Between a servo motor's shaft and its magnets sits a core that closes the magnetic circuit, places eight magnets evenly round the axis and passes up to 1.91 N m to the shaft at 5,000 rpm. On the common axis, the shaft's seat is 16.025 mm, +0.008/0, with a 19 mm collar as the stop at one end; the magnets are arcs 28 mm long and 37° wide with an inside radius of 11.83 mm, including 0.03 mm for adhesive, and they must end flush with the core. It runs at up to 95 °C, and 30,000 are wanted each year.

The magnets turn with the core, so its field is nearly steady and it need not be laminated. Sintered steel gives the outline, ribs included, in one stroke of the press; only the bore is sized and chamfered afterwards.

The outside is 23.6 mm, which leaves the 0.03 mm for adhesive under the magnets. Between neighbouring magnets there is a gap of 8°, about 1.65 mm at their inner edge. A rib 1.5 mm wide and 0.8 mm high stands in each gap and spaces the magnets without a fixture. At peak torque each magnet pushes with 1.91 / (8 × 0.0118) = 20 N, spread over more than 200 mm² of adhesive.

The 16 mm bore is pressed on the shaft over nearly its whole length, so no key weakens the 3.8 mm wall. Chamfers of 0.4 mm at both ends let it start straight either way round.

CAD program (CadQuery, mm):

```python
"""Rotor core."""

import cadquery as cq

LEAD_IN = 0.4
CORE_SEAT_D = 16
SHEET_T = 0.5
SHEETS = 56
POLES = 8
CORE_D = 23.6
CORE_RIB_W, CORE_RIB_H = 1.5, 0.8
STACK_L = SHEETS * SHEET_T


def core_body():
    """The rotor core's body, with a rib between each two magnets."""
    rib = (
        cq.Workplane("XY")
        .rect(2 * CORE_RIB_H, CORE_RIB_W)
        .extrude(STACK_L)
        .edges("|Z")
        .fillet(0.3)
        .val()
    )
    ribs = (
        cq.Workplane("XY")
        .polarArray(CORE_D / 2, 0, 360, POLES)
        .eachpoint(lambda loc: rib.moved(loc))
    )
    return cq.Workplane("XY").circle(CORE_D / 2).extrude(STACK_L).union(ribs)


core = (
    core_body()
    .faces(">Z")
    .workplane(origin=(0, 0, STACK_L))
    .hole(CORE_SEAT_D)
    .edges("%CIRCLE")
    .filter(lambda e: abs(e.radius() - CORE_SEAT_D / 2) < 1e-6)
    .chamfer(LEAD_IN)
)

result = core
```
